The mast of a wheeled hoist for a 60 kg robot leans forward under load and needs a brace at its foot, 30 a year. From the point where the front face of the 60 mm square steel mast meets its base plate, the brace stands on the plate 180 mm ahead, over a 12 mm vent hole, and meets the mast 644 mm up. The load hangs 882 mm ahead of the mast's axis and may double for a moment when the robot falls; mast and plate can be welded and are painted afterwards.

Sixty kilograms at 882 mm make 520 N m at the mast's foot. If the brace took all of it, its line of action 202 mm from the foot would put it under 2.6 kN of compression, or 5.2 kN in a fall.

Box tube of 40 x 40 x 2 in S235 has 294 mm² of section with its rounded corners, so even the fall gives only 18 MPa, and buckling is far off at a length of 669 mm. Strength would allow less, but this width leaves 10 mm of the mast on each side, 4 mm of it flat before the rounded corner, which is enough for a 3 mm fillet weld, and a 2 mm wall is easy to weld.

The brace leans 15.6 degrees. Its foot is sawn to that angle. The top must lie flat on the mast, 74.4 degrees off square, which makes a cut about 150 mm long. That is too slanted for a saw, so it is milled. The long joint also spreads the push over the mast's wall. Welded all round, the tube breathes through the vent in the plate.

CAD program (CadQuery, mm):

```python
"""Lower stay. It is drawn along z from the middle of its foot, with +y toward the mast.

The constants give places on the hoist: y back from the tips of its legs, z up from the floor.
"""

import math
import cadquery as cq

RAIL = (40, 80, 2)
CASTOR_H = 120
PAD_T = 10
RAIL_TOP = CASTOR_H + PAD_T + RAIL[1]
MAST_PLATE = (370, 6)
MAST, MAST_Y = (60, 60, 3), 1010
STAY = (40, 40, 2)
LOWER_STAY = (800, 860)  # y at the far end, z on the mast

MAST_FOOT = RAIL_TOP + MAST_PLATE[1]
MAST_FRONT = MAST_Y - MAST[1] / 2


def box_tube(size, start, end, low=0, high=0):
    """Box tube along z, its ends mitred across y."""
    wide, deep, wall = size
    a, b = (deep * math.tan(math.radians(mitre)) for mitre in (low, high))
    length = end - start + 400
    base = cq.Workplane("XY", origin=(0, 0, start - 200))
    outer = base.rect(wide, deep).extrude(length).edges("|Z").fillet(2 * wall)
    inner = base.rect(wide - 2 * wall, deep - 2 * wall).extrude(length).edges("|Z").fillet(wall)
    mitred = (
        cq.Workplane("YZ")
        .polyline([(-deep, start - a), (deep, start + a), (deep, end + b), (-deep, end - b)])
        .close()
        .extrude(wide, both=True)
    )
    return outer.cut(inner).intersect(mitred)


run, rise = MAST_FRONT - LOWER_STAY[0], LOWER_STAY[1] - MAST_FOOT
lean = math.degrees(math.atan2(run, rise))

result = box_tube(STAY, 0, math.hypot(run, rise), lean, lean - 90)
```
